- Locks the tilt of a dividing head by pressing on the dovetail of its iron body. Two per head, 3,000 a year.
- Distances are from the tilt axis and from the body's middle plane, in mm.
- Bore in the iron base: 26 across, parallel to the tilt axis and 82 from it. It opens at 45 from the middle plane and has a flat floor at 22.5.
- Dovetail flank: 32 from the middle plane at radius 72.5, sloping inward at 60° to the tilt axis. It can be reached from radius 69.5 outward. The dovetail's rim is at radius 73.
- M10 bolt: 85.5 from the tilt axis, coming through the floor and ending 43 from the middle plane. At 25 Nm it pulls about 12.5 kN.
- Both wedges together must hold just over 90 Nm about the tilt axis.
- The body must swing freely once the bolts are slack.
- Coolant and fine chips.

The bolt cannot pass through the dovetail, so it pulls about 14.5 mm outside the flank. A plain wedge would tip in its bore and bend the bolt. I make it a toe clamp instead: a bevel presses the flank on one side of the bolt, and a heel 1.8 mm high stands on the bore's floor on the other.

The order of contact matters. With the body centred and the bevel touching, the heel is still 0.2 mm off the floor, so the flank is gripped first and the heel then stops the tipping. Heel and bevel must agree within 0.05 mm.

The bevel is curved about the tilt axis, to lie on the round flank instead of touching only at its two sides.

It is turned from C360 brass to 25.9 mm, then milled and tapped. Brass is softer than the iron, so wear falls on the wedge. The 20 mm body gives the M10 bolt 18.5 mm of thread. I estimate at least 160 Nm of hold from the pair, still to be tested.

The part in CadQuery (millimetres):

```python
"""Clamp wedge. A toe clamp: the bolt pulls between the heel and the bevel, which is curved to lie on the dovetail's flank.

The origin is on the wedge's own axis, 82 from the tilt axis and 24.5 from the body's middle plane.
X points to the tilt axis, Z away from the middle plane.
"""

from math import radians, tan
import cadquery as cq

BAND = 32
DOVETAIL_ANGLE = 60
FLANK_R = 72.5
LIP_R = 69.5
GROOVE_R = 74.5
BOLT_R, WEDGE_R, WEDGE_D, WEDGE_X, WEDGE_L, WEDGE_PLAY = 85.5, 82, 26, 24.5, 20, 0.1  # wedges
HEEL_W = 3.5
HEEL_L = 1.8
BOLT_D = 10


def flank(r):
    """The half width of the dovetail at a radius."""
    return BAND - (FLANK_R - r) / tan(radians(DOVETAIL_ANGLE))


WEDGE_FLOOR, HEEL_EDGE = WEDGE_R - GROOVE_R, HEEL_W - WEDGE_D / 2  # from the wedge's axis toward the body's
WEDGE_LIP = flank(LIP_R) - WEDGE_X

band = (
    cq.Workplane("XZ", origin=(WEDGE_R, 0, 0))
    .polyline([(0, 0), (WEDGE_R, 0), (WEDGE_R, flank(WEDGE_R) - WEDGE_X), (LIP_R, WEDGE_LIP), (0, WEDGE_LIP)])
    .close()
    .revolve(360, (0, 0, 0), (0, 1, 0))
    .intersect(
        cq.Workplane("XY", origin=(WEDGE_FLOOR, 0, 0))
        .box(WEDGE_D, WEDGE_D, WEDGE_L, centered=(False, True, False))
    )
)
heel_cut = (
    cq.Workplane("XY", origin=(HEEL_EDGE, 0, -HEEL_L))
    .box(WEDGE_D, WEDGE_D, HEEL_L, centered=(False, True, False))
)

wedge = (
    cq.Workplane("XY", origin=(0, 0, -HEEL_L))
    .circle((WEDGE_D - WEDGE_PLAY) / 2)
    .extrude(HEEL_L + WEDGE_L)
    .edges("%CIRCLE")
    .chamfer(0.5)
    .cut(band)
    .cut(heel_cut)
    .faces(">Z")
    .workplane(origin=(WEDGE_R - BOLT_R, 0, WEDGE_L))
    .hole(BOLT_D)
)

result = wedge
```
